Over a pressure cooker's emergency valve sits this part, which holds the spring and guides the rod. Heights are from the lid's upper face. A hollow M8 × 1 stem rises to 8 mm through a 0.5 mm wave washer and is screwed in from below, while a slot in the lid handle, at least 12.4 mm wide and with its roof at 22 mm, must keep this part from turning. The rod has a 6 mm collar up to 10.5 mm, a 4.2 mm stem up to 16 mm and a 3 mm tip above; it must lift 1.5 mm and no more. The spring, 5.5 mm outside, is 7 mm long when fitted on the collar and pushes with 1.73 N. Steam from an 8.8 mm² passage must escape sideways. Wet heat; 300,000 a year.

A tall cap nut does all of this in one piece. I make it 12 mm across flats: it drops into the slot, but its corners measure 13.9 mm and cannot turn, so the stem can be tightened from below without a second spanner. It is stainless 304, cold formed with its flats, then pierced, tapped and drilled.

The thread runs up to 9 mm, past the stem's end. Above it a 7 mm bore leaves 10 mm² round the rod's collar, more than the passage below. The roof's underside is at 17.5 mm. That gives the spring its 7 mm, and the rod's shoulder at 16 mm meets it after 1.5 mm of lift. A 3.4 mm hole in the 2 mm roof guides the tip.

Steam leaves through two 3 mm holes drilled across at 12 mm height, through neighbouring pairs of flats. A single hole would face the slot's near walls in one of the three ways the casing drops in: the slot is 12.6 mm wide at that height, and 0.3 mm at each end of the hole leaves under 6 mm², too little for the 8.8 mm² passage. With two, one hole is always free, and its two ends give 14 mm², more than the passages before it.

The model, in CadQuery:

```python
"""Safety casing."""

from math import sqrt
import cadquery as cq

THREAD, PITCH, WASHER_T = 8, 1, 0.5  # the stem's thread, M8 x 1, and the wave washer DIN 137 under the casing
CROSS_D = 3
SAFETY_SEAT = 8
CASING_HEX = 12
CASING_H = 19.5
CASING_ROOF = 17.5
ROD_GUIDE = 3.4
BLOW_Z = 12


def casing_line():
    """The casing's outline over its corners; it stands on a wave washer."""
    flat, corner, core, guide = CASING_HEX / 2, CASING_HEX / sqrt(3) + 0.1, (THREAD - PITCH) / 2, ROD_GUIDE / 2
    return [(guide, CASING_ROOF), (core, CASING_ROOF), (core, SAFETY_SEAT + 1), (THREAD / 2, SAFETY_SEAT + 1), (THREAD / 2, WASHER_T), (flat - 0.2, WASHER_T),
            (corner, WASHER_T + 0.7), (corner, CASING_H - 0.7), (flat - 0.2, CASING_H), (guide, CASING_H)]


turned = cq.Workplane("XZ").polyline(casing_line()).close().revolve(360, (0, 0, 0), (0, 1, 0))
blow_hole = (
    cq.Workplane("XZ", origin=(0, 0, BLOW_Z))
    .circle(CROSS_D / 2)
    .extrude((CASING_HEX + 1) / 2, both=True)
)

casing = (
    cq.Workplane("XY")
    .polygon(6, 2 * CASING_HEX / sqrt(3))
    .extrude(CASING_H)
    .intersect(turned)
    .cut(blow_hole)
    .cut(blow_hole.rotate((0, 0, 0), (0, 0, 1), 60))  # through the next pair of flats: the slot's near walls can cover only one hole
)

result = casing
```
